A server supply's fan hangs from the roof of its case by this bracket at the outlet end. Positions are from the case's front (x = 0, rearward negative), one side wall's outer face (y = 0) and its underside (z = 0).

- Fan outlet face at x −28.7, 40 mm square, centred y 23.8, z 20; bore 37.4 mm; four 4 mm screws on a 32 mm square.
- Fan mass 80 g; it moves 3 l/s against up to 450 Pa.
- Roof underside z 39.24. M3 x 3 countersunk screws come down at x −24, y 12.1 and 35.5.
- Air must not run back between fan and side wall, whose inner face is y 0.76.
- A latch leaf lies on that wall above z 31.6; its rivet tails reach y 1.86.
- Make 20,000 a year.

A flat plate against the fan's outlet with one flange under the roof does both jobs, holding and sealing. It is stamped from 0.76 mm DC01 steel and nickel-plated.

The plate carries all four fan screws in 4.2 mm holes. Its opening follows the 37.4 mm bore but is cut flat at 32.6 mm high, which leaves a bar of 2.7 mm along the bottom to tie the sides together.

Toward the side wall the plate runs on past the fan as a wing to y 1, leaving a slit of 0.24 mm where the gap was 3 mm. Above z 31.2 the wing stops at y 2.1, clear of the latch and its rivet tails.

The flange leaves the plate by a 21 mm neck between two reliefs and widens to 28.4 mm for the screws. Drawn collars give them 3.3 turns of thread.

CAD program (CadQuery, mm):

```python
"""Fan bracket."""

import cadquery as cq

H = 40
T, R = 0.76, 0.6  # 22 gauge sheet, inside bend radius
UNDER = H - T  # underside of the covers
RELIEF, RELIEF_IN = 1, 1.8  # bend reliefs: width, and depth from the flange's outer face
RELIEF_Z = UNDER - RELIEF_IN
FAN = 40
FAN_PITCH = 32
FAN_BORE = 37.4
FAN_X, FAN_Y = -28.7, 23.8  # outlet face and axis
FAN_CLEAR = 4.2
WING_Y, WING_Z = (1, 2.1), 31.2  # the bracket shuts the way beside the fan, below and beside the latch
THREAD = 3
COLLAR = 0.9
BRACKET_SCREW_X, BRACKET_SCREW_Y = -24, 11.7

FAN_COVER_ON_BRACKET = [(BRACKET_SCREW_X, FAN_Y + s * BRACKET_SCREW_Y) for s in (-1, 1)]


def about(middle, width):
    return middle - width / 2, middle + width / 2


def block(x, y, z):
    """A box between three pairs of limits."""
    return cq.Workplane(origin=(x[0], y[0], z[0])).box(
        x[1] - x[0], y[1] - y[0], z[1] - z[0], centered=False
    )


def collars(body, seats):
    """Drawn and tapped collars in the sheet that lies under these screw heads."""
    under_heads = cq.Workplane(origin=(0, 0, UNDER)).pushPoints(seats)
    outside = under_heads.circle((THREAD + T) / 2).extrude(-(T + COLLAR))
    thread = under_heads.circle(THREAD / 2).extrude(-(T + COLLAR))
    return body.union(outside).cut(thread)


neck, land = 21, 2.5

plate = (
    block((FAN_X, FAN_X + T), (WING_Y[0], FAN_Y + FAN / 2), (1, H - 1))
    .edges("|X and >Y")
    .fillet(2)
    .cut(block((FAN_X, FAN_X + T), WING_Y, (WING_Z, H)))
    .cut(block((FAN_X, FAN_X + T), about(FAN_Y, neck + 2 * RELIEF), (RELIEF_Z, H)))
)

bend = (
    cq.Workplane("XZ", origin=(0, FAN_Y, 0))
    .moveTo(FAN_X, RELIEF_Z)
    .lineTo(FAN_X, UNDER - T - R)
    .tangentArcPoint((FAN_X + T + R, UNDER), relative=False)
    .lineTo(BRACKET_SCREW_X, UNDER)
    .lineTo(BRACKET_SCREW_X, UNDER - T)
    .lineTo(FAN_X + T + R, UNDER - T)
    .tangentArcPoint((FAN_X + T, UNDER - T - R), relative=False)
    .lineTo(FAN_X + T, RELIEF_Z)
    .close()
    .extrude(neck / 2, both=True)
)

flange = block(
    (BRACKET_SCREW_X - land, BRACKET_SCREW_X + 4),
    about(FAN_Y, 2 * (BRACKET_SCREW_Y + land)),
    (UNDER - T, UNDER),
)

fan_openings = (
    cq.Sketch()
    .circle(FAN_BORE / 2)
    .rect(FAN, H - 7.4, mode="i")
    .rarray(FAN_PITCH, FAN_PITCH, 2, 2)
    .circle(FAN_CLEAR / 2)
    .reset()
)
openings = cq.Workplane("YZ", origin=(FAN_X, FAN_Y, H / 2)).placeSketch(fan_openings).extrude(T)

bracket = plate.union(bend).union(flange).cut(openings)

result = collars(bracket, FAN_COVER_ON_BRACKET)
```
